Air must get into a spray gun's paint cup as the paint runs out, but splashes must not get out. The lid has a round well for a push-in plug; you design the plug.

The well is 15 mm across at its top edge and 6.5 mm deep, and narrows by 4° a side. In its floor a 1.2 mm hole, 5.9 mm off centre, leads to the cup. The well's outside is 17.8 mm across, and above it there is free room.

Paint that splashes through the hole should stay in the well and run back, with the cup leaning up to 31°. The painter pulls the plug for cleaning, in gloves, and pushes it home by thumb. Moulded lids vary by a tenth or so, and the plug must still grip. Thinner, dried paint. 20,000 a year, with spares.

HDPE is tough, a little springy and safe in thinner, and one moulding can hold plug, pipe and tab.

The skirt has the well's own 4° taper and is 15.1 mm across where it meets the well's edge, so it grips by 0.1 mm. Its flange then still stands 1.5 mm above the well. If lid or plug comes out of size, the plug simply goes deeper or stays higher until it grips. The skirt is hollow, with a wall of 0.9 mm at its foot, so it gives.

A pipe with a 1.2 mm bore runs down the middle and ends 3.8 mm above the well's floor, slightly inside the skirt. Splashed paint lies below its mouth and drains through the off-centre hole.

The flange is 19 mm across and 1.5 mm thick. A tab, 10 mm wide, reaches 18 mm from the centre, well past the flange, for a gloved finger.

The model, in CadQuery:

```python
"""Vent plug."""

from math import radians, sqrt, tan
import cadquery as cq

TIGHT = 0.1
WELL_R = 7.5
WELL_TAPER = tan(radians(4))
VENT_D = 1.2
PLUG_FLANGE, PLUG_GAP, PLUG_TOP, PLUG_FOOT, PIPE_L, TAB_END, TAB_W = 9.5, 1.5, 1.5, -5, 4.2, 18, 10  # the flange stands off the well, so a small plug goes on in until its taper grips


def revolved(profile):
    """The solid that a profile sweeps about z."""
    corners = [(0, profile[0][1]), *profile, (0, profile[-1][1])]
    return cq.Workplane("XZ").polyline(corners).close().revolve(360, (0, 0, 0), (0, 1, 0))


r, pipe = WELL_R + TIGHT / 2 + PLUG_GAP * WELL_TAPER, VENT_D / 2 + 0.9
foot = r + PLUG_FOOT * WELL_TAPER

# flange and pull tab
half = TAB_W / 2
root = sqrt(PLUG_FLANGE**2 - half**2)
flange = (
    cq.Workplane("XY")
    .moveTo(root, -half)
    .lineTo(TAB_END - half, -half)
    .threePointArc((TAB_END, 0), (TAB_END - half, half))
    .lineTo(root, half)
    .threePointArc((-PLUG_FLANGE, 0), (root, -half))
    .close()
    .extrude(PLUG_TOP, taper=2)
)

cavity = revolved([(foot - 0.9, PLUG_FOOT), (foot - 1, 0)]).faces(">Z").edges().fillet(0.4)

result = (
    flange
    .union(revolved([(foot, PLUG_FOOT), (r, 0)]))
    .cut(cavity)
    .union(revolved([(pipe, -PIPE_L), (pipe + 0.1, 0)]))
    .cut(cq.Workplane("XY").circle(VENT_D / 2).extrude(200, both=True))
)
```
